Two bowl feeders on an assembly machine each stand on a welded frame, 360 x 430 mm and 815 mm high. This is the upright in each corner.

- Below: a foot plate 40 x 40 x 16 mm, its top 116 mm above the floor. An M16 levelling stud comes up through its middle and stands 16 mm into the leg's space.
- Above: a 6 mm top plate, its underside 809 mm above the floor.
- Sides: 40 mm square rails butt against two faces, just under the top plate and down at the foot plate. All are welded on.
- Load: at worst 1.2 kN on one leg, when someone leans on the corner, with a feeder shaking at 100 Hz above.
- Dry factory hall. 96 a year.

The two plates fix the length: 809 - 116 = 693 mm. The levelling stud needs room inside the lower end, so the leg is hollow. Square steel tube of 40 x 40 x 2 matches the foot plate and gives each rail a face of its own width to weld to. The middle 34 mm of that face are flat; the rail's two side walls meet the leg's round corners, and the weld fills the grooves there.

The load hardly matters. The section has about 297 mm², so 1.2 kN gives 4 N/mm², and a leg this short yields, at about 70 kN, before it buckles. The 2 mm wall is there for the welds and for stiffness.

S235 tube is sawn square at both ends and needs no holes, since everything is welded to it. The frame is powder coated after welding.

CAD program (CadQuery, mm):

```python
"""Tall leg. It stands on z = 0, which is the top of the foot plate, 116 above the floor."""

import cadquery as cq

# x, y, w, d, h
STANDS = {"housing": (-870, 195, 600, 650, 630), "cover": (-315, -495, 550, 650, 700), "contact": (270, -290, 360, 430, 815),
          "clip": (730, 255, 360, 430, 815), "rivet": (920, 985, 600, 780, 700)}
STAND_TUBE, STAND_WALL, STAND_CORNER, STAND_TOP = 40, 2, 3, 6
FRAME_Z = 100
FOOT_PLATE = 16


def slab(w, d, zs, corner):
    """A rectangle with round corners, between two z."""
    return (
        cq.Workplane("XY", origin=(0, 0, zs[0]))
        .rect(w, d)
        .extrude(zs[1] - zs[0])
        .edges("|Z")
        .fillet(corner)
    )


def tube(w, d, wall, corner, length):
    outer = slab(w, d, (0, length), corner)
    inner = slab(w - 2 * wall, d - 2 * wall, (0, length), max(corner - wall, 0.5))
    return outer.cut(inner)


def leg_length(key):
    x, y, w, d, h = STANDS[key]
    return h - STAND_TOP - FRAME_Z - FOOT_PLATE


length = leg_length("contact")

result = tube(STAND_TUBE, STAND_TUBE, STAND_WALL, STAND_CORNER, length)
```
